Our parallel gripper picks brass fittings, 19 mm across, that stand upright and close together in trays. Design the finger; both jaws take the same one, 1,200 a year in all.

Measure from the gripper's centreline and the underside of its guide. The jaw hangs 12 mm below the guide and is 14 mm wide. With a fitting held on the centreline, the jaw's inner face is 11 mm and its outer face 19 mm from that line. The outer face has two M3 threads, 7 mm apart, 6 mm below the guide. From there the jaw can move 3 mm in and 4 mm out, and empty fingers must not meet.

The grip is 45 N, at most 60 N. The fitting must be centred sideways, and its top must stop at a repeatable height, at least 25 mm below the guide. The air carries brass dust and splashes.

Brass fittings rub the same spot all day, so the finger is C45 steel, nickel plated against splashes. It is sawn from 19.05 mm square bar, 42 mm long, and milled.

A 4.05 mm tang lies on the jaw's outer face under two M3 screws. At 60 N, with the load at the very tip, 37 mm below the screws, the section through their holes sees at most 81 MPa.

Below the jaw the full bar reaches inward to 4 mm from the centreline. Its lower end is the stop for the fitting, 30 mm below the guide. Closed empty, the two fingers stay 2 mm apart.

The 13 mm tip is set back 4 mm and has a round seat of 19 mm diameter, 1.5 mm deep, which centres the fitting. Fully open, the tips are 24 mm apart, 2.5 mm clear on each side. The back slopes in at 30° and ends level with the stop, so the tip is 8 mm thick throughout, to go in between neighbouring fittings. With the jaws open it needs a gap of 10.6 mm, which the trays must leave. If the slope ran down to the tip's end instead, the tip would still be 15 mm thick level with the neighbours' tops, and strike any that stands less than 17.6 mm from the fitting. With 60 N at its very end, the thin tip sees only 5 MPa.

The model, in CadQuery:

```python
"""Finger. Lies along x with its gripping face up: a tang for the jaw, a shoulder that the work stops on, and a thin tip with a round seat.
On the gripper, x runs down from 1 mm below the guide, and z runs inward from the finger's back, 23.05 mm from the centreline with a fitting held."""

import math
import cadquery as cq

JAW_H = 12
FINGER_BAR, FINGER_L, FINGER_STEP = 19.05, 42, 15
FINGER_TIP, TIP_STEP, TIP_TAPER, TIP_ANGLE, FINGER_EDGE = 13, 4, 7, 30, 2  # the tip's length, how far it is set back, and how far and how steeply the back slopes in above it; chamfer along the back
WORK_D, WORK_SEAT = 19, 1.5  # the brass fittings that it moves, and the depth of their round seat in each tip
CLEAR = {2: 2.4, 2.5: 2.9, 3: 3.4, 4: 4.5, 5: 5.5, 6: 6.6, 8: 9}


def slope(degrees):
    return math.tan(math.radians(degrees))


tang, root, tip, face = FINGER_BAR - FINGER_STEP, JAW_H - 1, FINGER_L - FINGER_TIP, FINGER_BAR - TIP_STEP

bar = (
    cq.Workplane("XY")
    .box(FINGER_L, FINGER_BAR, FINGER_BAR, centered=(False, True, False))
    .edges("|X and <Z")
    .chamfer(FINGER_EDGE)
)

# The slope ends level with the stop, so that the whole tip fits between neighbouring fittings
profile = (
    cq.Workplane("XZ")
    .polyline([
        (0, 0),
        (tip - TIP_TAPER / slope(TIP_ANGLE), 0),
        (tip, TIP_TAPER),
        (FINGER_L, TIP_TAPER),
        (FINGER_L, face),
        (tip, face),
        (tip, FINGER_BAR),
        (root, FINGER_BAR),
        (root, tang),
        (0, tang),
    ])
    .close()
    .extrude(FINGER_BAR, both=True)
)

seat = (
    cq.Workplane("YZ", origin=(tip, 0, 0))
    .center(0, face - WORK_SEAT + WORK_D / 2)
    .circle(WORK_D / 2)
    .extrude(FINGER_TIP)
)

piece = bar.intersect(profile).cut(seat)

result = (
    piece.copyWorkplane(cq.Workplane("XY", origin=(0, 0, tang)))
    .pushPoints([(JAW_H / 2 - 1, y) for y in (-3.5, 3.5)])
    .hole(CLEAR[3], tang)
)
```
